Holds a bearing on the end of a fixed pin, and covers the open side of the rod eye that turns on it. Distances run outward from the bearing's middle.

- Roller bearing 40 × 80 × 23. Its inner ring must be clamped against a shoulder 51 mm across on the pin; its outer ring turns with the eye.
- Pin: ends at 11 mm, with an M12 thread 22 mm deep in its middle.
- Eye: bore 80 mm, outer face at 23 mm. It swings past the cover and must not touch it.
- Hoses and sleeves brush past, so no screw head should stand out.
- Splashed water and dust. The bearing is greased, and a sheet-metal Nilos ring closes it.
- Six in each machine, 1,800 a year.

The cover must press on one ring and stay clear of the other, so it has two steps. The inner one is 51 mm across, like the pin's shoulder, and reaches in to 11.5 mm. The pin ends at 11, so the screw clamps the ring and not the pin.

The outer step is a disc 78 mm across, from 24 to 31 mm. It hides nearly all of the 80 mm bore and stays 1 mm off the eye's face, so the eye swings freely behind it. That gap is open, so the cover only sheds the worst of the water and dust; the Nilos ring has to keep the rest out of the bearing.

One countersunk M12 in the middle holds it, flush with the outside. A screw 35 mm long reaches 15 mm into the pin.

The shape is round throughout. At 1,800 a year it is quickly turned from S355 bar, drilled and countersunk, then painted.

The model, in CadQuery:

```python
"""Eye cover."""

import cadquery as cq

LEAD_IN = 1  # chamfer on shaft ends and bores
CLEARANCE = 13.5  # M12
SUNK_HEAD = 2.24  # ISO 10642 head, in diameters
EYE_BEARING_WIDTH = 23  # 22208
EYE_HALF = 23
EYE_FACE = EYE_BEARING_WIDTH / 2
EYE_COVER_TOP = 31

result = (
    cq.Workplane("XY", origin=(0, 0, EYE_HALF + 1))
    .circle(78 / 2)
    .extrude(EYE_COVER_TOP - EYE_HALF - 1)
    .edges("%CIRCLE")
    .chamfer(LEAD_IN)
    .faces("<Z")
    .workplane()
    .circle(51 / 2)
    .extrude(EYE_HALF + 1 - EYE_FACE)
    .faces("<Z")
    .edges()
    .chamfer(LEAD_IN)
    .faces(">Z")
    .workplane()
    .cskHole(CLEARANCE, SUNK_HEAD * 12, 90)
)
```
